A drain ring, 53.96 mm across, lies 0.1 mm below the face of a bath wall and must not come out when the shaft is drawn back through the seal behind it. This part holds it there, between the wall and an oval bearing unit of 124 x 67 mm. All sizes are centred on the shaft: the unit's two M8 screws are 99 mm apart, its back is open to 49.5 mm, and the shaft is 24.92 mm across. Medium may drip on it. The yearly need is ten.

The bearing unit alone would overlap the drain ring by only (53.96 - 49.5) / 2 = 2.2 mm, on a moulded edge. A flat plate with a 42 mm opening overlaps it by 6 mm all round and still leaves 8.5 mm beside the shaft.

The load is only the seal's drag, so thin sheet is enough, and every millimetre here moves the bearing further out. The plate is laser-cut from 0.91 mm stainless 316, which stands the drips of medium.

Its outline follows the bearing unit, so the unit's foot lies on sheet all over. The wall ends 30.5 mm above the shaft, so the top 33.5 - 30.5 = 3 mm of foot and plate stand free above it. That does no harm, as the screws pull at the shaft's height, where the wall is whole. Two 9 mm holes clear the M8 screws. There are no bends and no threads.

The part in FreeCAD (millimetres):

```python
"""Seal retainer."""

import math
import FreeCAD as App
import Part
from FreeCAD import Vector

M8_CLEAR = 9
HOUSING_D = 67
FLANGE_BOLTS = 99
FLANGE_L = 124
RETAINER_T, RETAINER_BORE = 0.91, 42  # it keeps the drain ring, and so the seal behind it, in its seat


def sin(degrees):
    return math.sin(math.radians(degrees))


def cos(degrees):
    return math.cos(math.radians(degrees))


def oval(length, width, bolts):
    """The outline of a two-bolt flange."""
    ear, hub = (length - bolts) / 2, width / 2
    lean = math.degrees(math.asin((hub - ear) / (bolts / 2)))
    flank = [(hub * sin(lean), hub * cos(lean)), (bolts / 2 + ear * sin(lean), ear * cos(lean))]
    edges = []
    for s in (1, -1):
        (ax, ay), (bx, by) = [(s * x, s * y) for x, y in flank]
        edges += [
            Part.Arc(Vector(-ax, ay, 0), Vector(0, s * hub, 0), Vector(ax, ay, 0)).toShape(),
            Part.LineSegment(Vector(ax, ay, 0), Vector(bx, by, 0)).toShape(),
            Part.Arc(Vector(bx, by, 0), Vector(s * length / 2, 0, 0), Vector(bx, -by, 0)).toShape(),
            Part.LineSegment(Vector(bx, -by, 0), Vector(ax, -ay, 0)).toShape(),
        ]
    return Part.Face(Part.Wire(edges))


retainer = oval(FLANGE_L, HOUSING_D, FLANGE_BOLTS).extrude(Vector(0, 0, RETAINER_T))
retainer = retainer.cut(Part.makeCylinder(RETAINER_BORE / 2, RETAINER_T))
for x in (-FLANGE_BOLTS / 2, FLANGE_BOLTS / 2):
    retainer = retainer.cut(Part.makeCylinder(M8_CLEAR / 2, RETAINER_T, Vector(x, 0, 0)))

result = retainer
Part.show(result)
```
